Two of these locate a 925 kg robot arm on its steel stand while a crane lowers it, and bring a replacement arm back to the same place. Each sits at one of the M24 bolts on an 800 mm circle. Measured from the seating face, the stand has a 45 H7 seat 7 mm deep with the M24 thread below it, and the arm's foot has a 45 H7 pocket 23 mm deep with a 30 mm bolt hole above. If the bolts ever slipped when the arm hits its end stop, each would take about 40 kN in shear. That makes 2,000 a year.

The bolt has to pass through the middle, so this is a plain sleeve, turned from C45 bar in one chucking and parted off. The bore is 25 mm for the M24 bolt. The outside is 44.94 mm, which drops into both H7 seats by hand and still locates within about a tenth of a millimetre.

It is 28 mm long: 7 mm in the stand and 21 mm standing up. The foot's pocket is 23 mm deep, so the sleeve never holds the foot off its face. The upper end tapers to 43 mm over 3 mm, to catch a load that sways on a crane. The lower end has a short 1 mm chamfer, which keeps most of the shallow seat in contact.

The ring's section is about 1,100 mm², so 40 kN gives about 36 MPa in shear.

The model, in CadQuery:

```python
"""Guide sleeve, upright as fitted; z = 0 is its lower end, 7 mm below the seating face."""

import cadquery as cq

SLEEVE_D = 45
SLEEVE_L = 28


def turned(profile):
    """A solid of revolution about z, from corners (diameter, z)."""
    return (
        cq.Workplane("XZ")
        .polyline([(d / 2, z) for d, z in profile])
        .close()
        .revolve(360, (0, 0, 0), (0, 1, 0))
    )


GUIDE_SLEEVE = [(SLEEVE_D - 2, 0), (SLEEVE_D - 0.06, 1), (SLEEVE_D - 0.06, SLEEVE_L - 3), (SLEEVE_D - 2, SLEEVE_L)]
SLEEVE_BORE = 25
bore = [(SLEEVE_BORE, 0), (SLEEVE_BORE, SLEEVE_L)]

result = turned([*GUIDE_SLEEVE, *reversed(bore)])
```
